- Holds an ultrasonic ranger upright at the front edge of a robot's deck.
- Datum: deck top, at the middle of the ranger's front face; x sideways, y back, z up.
- Ranger board: 45 wide, 20 high, 1.6 thick. Chips and pins stand 1.6 off its back.
- Its holes take 1.6 x 6 screws at x, z = (20.7, 1.8) and (-20.7, 18.2).
- A four-pin header, 10.2 wide, stands behind its lower edge to y = 4.8, with pins pointing down through the deck.
- The deck, 6 thick, takes M2 x 16 screws at (±13, 6.8), with 1.6 mm nuts below and a locking spacer on the screw's end.
- The ranger weighs about 9 g; expect light knocks against walls.
- 20 a year, indoors.

The ranger's back is full of chips, so it may touch only at its corners. Four pads, 3.6 mm square and 2.2 high, hold it clear of everything that stands out 1.6 mm.

Behind them is a U-shaped frame as large as the board: a rail on the deck and a 6 mm post at each end. The rail is 5 mm high. With the deck and nut that uses 12.6 mm of the M2 x 16 screws, and leaves 3.4 mm for the locking spacer. A shallow recess in the rail's front, 12.7 mm wide, makes room for the pin header.

The loads are small, so PLA is enough. It prints on its back with the pads up, without supports, and the layers run up the posts, which are what a knock bends. Two corners have 1.2 mm pilot holes, closed at the back.

The model, in build123d:

```python
"""Ranger holder. The brief's datum is at (0, -39.5, 28) here; the axes point the same way."""

from build123d import *

CLEAR = 2.4
PLAY = 0.3
DECK_Z, DECK_T = 22, 6
DECK_TOP = DECK_Z + DECK_T
DECK_FRONT = -39.5
RANGER_SCREWS = [(-13, -32.7), (13, -32.7)]
PCB_T = 1.6
PITCH = 2.54
RANGER_SIZE = (45, 20)
RANGER_PIN_Y = DECK_FRONT + 3.5
RANGER_HOLES = [(x * (RANGER_SIZE[0] / 2 - 1.8), RANGER_SIZE[1] / 2 + z * (RANGER_SIZE[1] / 2 - 1.8)) for x, z in ((1, -1), (-1, 1), (1, 1), (-1, -1))]  # the first two take screws
TAIL_ROOM = 2.2
RANGER_POST, RANGER_RAIL, RANGER_PAD, RANGER_PILOT = 6, 5, 3.6, 1.2
CUT = Mode.SUBTRACT


def block(xs, ys, zs, mode=Mode.ADD):
    """A box between two values on each axis."""
    with Locations(tuple(sum(v) / 2 for v in (xs, ys, zs))):
        Box(*(abs(b - a) for a, b in (xs, ys, zs)), mode=mode)


def rods(axis, places, d, span, mode=Mode.ADD):
    """Round bosses or holes along an axis; places are in the other two coordinates, in the order x, y, z."""
    k = "xyz".index(axis)
    turn = ((0, 90, 0), (90, 0, 0), (0, 0, 0))[k]
    with Locations(*[(*p[:k], sum(span) / 2, *p[k:]) for p in places]):
        Cylinder(d / 2, abs(span[1] - span[0]), rotation=turn, mode=mode)


def both(v):
    return (-v, v)


def about(middle, size):
    return (middle - size / 2, middle + size / 2)


# A rail with two posts behind the ranger, which bears on four corner pads, clear of its chips and pins
face = DECK_FRONT + PCB_T
front, back = face + TAIL_ROOM, face + TAIL_ROOM + RANGER_POST
holes = [(x, DECK_TOP + z) for x, z in RANGER_HOLES]
with BuildPart() as part:
    with BuildSketch(Plane.XZ.offset(-front)) as frame:
        with Locations((0, DECK_TOP)):
            Rectangle(*RANGER_SIZE, align=(Align.CENTER, Align.MIN))
        with Locations((0, DECK_TOP + RANGER_RAIL)):
            Rectangle(RANGER_SIZE[0] - 2 * RANGER_POST, RANGER_SIZE[1], align=(Align.CENTER, Align.MIN), mode=CUT)
        fillet(frame.vertices().group_by(Axis.Y)[1], 1)
    extrude(amount=-RANGER_POST)
    for x, z in holes:
        block(about(x, RANGER_PAD), (face, front), about(z, RANGER_PAD))
    rail = (DECK_TOP, DECK_TOP + RANGER_RAIL)
    block(both(2.5 * PITCH), (front, RANGER_PIN_Y + PITCH / 2 + PLAY), rail, CUT)  # room for the header
    rods("y", holes[:2], RANGER_PILOT, (face, back - 2), CUT)
    rods("z", RANGER_SCREWS, CLEAR, rail, CUT)

result = part.part
```
